An operator sets the height of a press arm with this wheel, a few times a day. It turns a Tr44 x 7 spindle that lifts about 100 kg.

The hub stands on a spindle shoulder, which is the datum. The spindle's seat is 25 mm thick and 83 long, with an 8 x 7 x 50 key centred at 42. A washer and an M16 nut press on the hub from above.

A two-part clamp locks the wheel. It grips a neck of the hub with a bore of 46 mm, is 24 mm high and centred at 22, and has to ride up and down with the wheel. Its screw runs outward at that same height, 38 mm beside the axis. The T-bar on the screw's end sweeps up past the wheel, its inner side 142 mm from the axis.

The wheel must turn easily with one hand and suit a dusty workshop. Yearly need: 200.

With greased threads, lifting 100 kg takes about 981 N x 20 mm x 0.16 = 3.1 N m. On a wheel of 276 mm that is some 23 N at the rim. The size also leaves 4 mm to the clamp's T-bar.

Grey iron, sand cast, gives rim, five spokes and boss in one piece. The hub's working faces are machined. The spokes rise outward, so the rim's underside lies 58 mm above the datum and the clamp's screw passes beneath it.

The clamp sits in a turned groove 24.2 mm high, round a neck of 45.94 mm. The hub is 58 mm wide below the groove and about 70 above, so it carries the clamp along in both directions. Over the keyway the neck still has 7 mm of iron.

At 84 mm the hub is 1 mm longer than the spindle's seat, so the nut clamps it firmly. The rim is 17 mm wide and 20 high, with rounded edges for the hand.

CAD program (CadQuery, mm):

```python
"""Handwheel."""

import cadquery as cq

RUN = 0.06  # off a journal in an H8 bore
END_PLAY = 0.2
BEVEL = 1  # edges of cut pieces
KEY = {8: (7, 4, 3.3, 0.3), 16: (10, 6, 4.3, 0.5)}  # DIN 6885 by width: height, depth in the shaft, in the hub, chamfer
BLEND_R = 8
WHEEL_D = 276
WHEEL_RIM_W = 17
WHEEL_RIM_Z = 58
WHEEL_RIM_H = 20
WHEEL_SPOKES = 5
WHEEL_Z = 1193
WHEEL_HUB_D = 58
WHEEL_HUB_H = 84
WHEEL_BORE = 25
SPOKE_T, SPOKE_BLEND_R, SPOKE_ENDS = 12, 2, [(18, 36, 50), (WHEEL_D / 2 - WHEEL_RIM_W + 4, 27, WHEEL_RIM_Z + WHEEL_RIM_H / 2 + 0.5)]  # radius, width, height
WHEEL_BOSS_D, WHEEL_BOSS_Z, WHEEL_CROWN_D, WHEEL_EDGE_R = 70, 67, 48, 3
WHEEL_KEY_W = 8
CLAMP_Z = 1215
CLAMP_H = 24
CLAMP_BORE = 46
WHEEL_GROOVE = [CLAMP_Z - WHEEL_Z + side * (CLAMP_H + END_PLAY) / 2 for side in (-1, 1)]


def outline(corners):
    """A face through the corners, rounded where a corner says so."""
    points = [c[:2] for c in corners]
    face = cq.Sketch().polygon([*points, points[0]])
    for u, v, radius in (c for c in corners if len(c) == 3):
        face = face.vertices(cq.selectors.NearestToPointSelector((u, v, 0))).fillet(radius).reset()
    return face


def turned(corners):
    """A revolved outline of (radius, place along Z)."""
    return cq.Workplane("XZ").placeSketch(outline(corners)).revolve(360, (0, 0, 0), (0, 1, 0))


def handwheel_spider():
    """The cast part: boss, dished spokes and rim."""
    boss, rim, inner, top = WHEEL_BOSS_D / 2, WHEEL_D / 2, WHEEL_D / 2 - WHEEL_RIM_W, WHEEL_RIM_Z + WHEEL_RIM_H
    (r0, width0, z0), (r1, width1, z1) = SPOKE_ENDS
    spoke = (
        cq.Workplane("YZ", origin=(r0, 0, z0))
        .slot2D(width0, SPOKE_T)
        .workplane(offset=r1 - r0)
        .center(0, z1 - z0)
        .slot2D(width1, SPOKE_T)
        .loft()
    )
    spider = (
        turned([(0, WHEEL_GROOVE[1]), (boss - 0.5, WHEEL_GROOVE[1], WHEEL_EDGE_R), (boss + 0.5, WHEEL_BOSS_Z, BLEND_R), (WHEEL_CROWN_D / 2, WHEEL_HUB_H, WHEEL_EDGE_R), (0, WHEEL_HUB_H)])
        .union(turned([(inner + 0.6, WHEEL_RIM_Z, 1), (rim, WHEEL_RIM_Z, WHEEL_EDGE_R), (rim, top, WHEEL_EDGE_R), (inner, top, 1)]))
        .rotate((0, 0, 0), (0, 0, 1), 180 / WHEEL_SPOKES)
    )
    for i in range(WHEEL_SPOKES):
        spider = spider.union(spoke.rotate((0, 0, 0), (0, 0, 1), i * 360 / WHEEL_SPOKES))
    # the short free curves are where the spokes meet the boss and the rim
    return (
        spider.edges()
        .filter(lambda e: e.geomType() not in ("LINE", "CIRCLE") and e.Length() < 40)
        .fillet(SPOKE_BLEND_R)
    )


hub, neck, (low, high) = WHEEL_HUB_D / 2, (CLAMP_BORE - RUN) / 2, WHEEL_GROOVE
wheel = (
    handwheel_spider()
    .union(turned([(0, 0), (hub - BEVEL, 0), (hub, BEVEL), (hub, low), (neck, low), (neck, high), (0, high)]))
    .cut(cq.Workplane("XY").circle(WHEEL_BORE / 2).extrude(WHEEL_HUB_H))  # H7
)
wheel = wheel.faces("<Z").edges(cq.selectors.RadiusNthSelector(0)).chamfer(BEVEL)

# A broached keyway in the hub, DIN 6885, toward +X
keyway = cq.Workplane("XY").box(
    WHEEL_BORE / 2 + KEY[WHEEL_KEY_W][2], WHEEL_KEY_W, WHEEL_HUB_H, centered=(False, True, False)
)

result = wheel.cut(keyway)
```
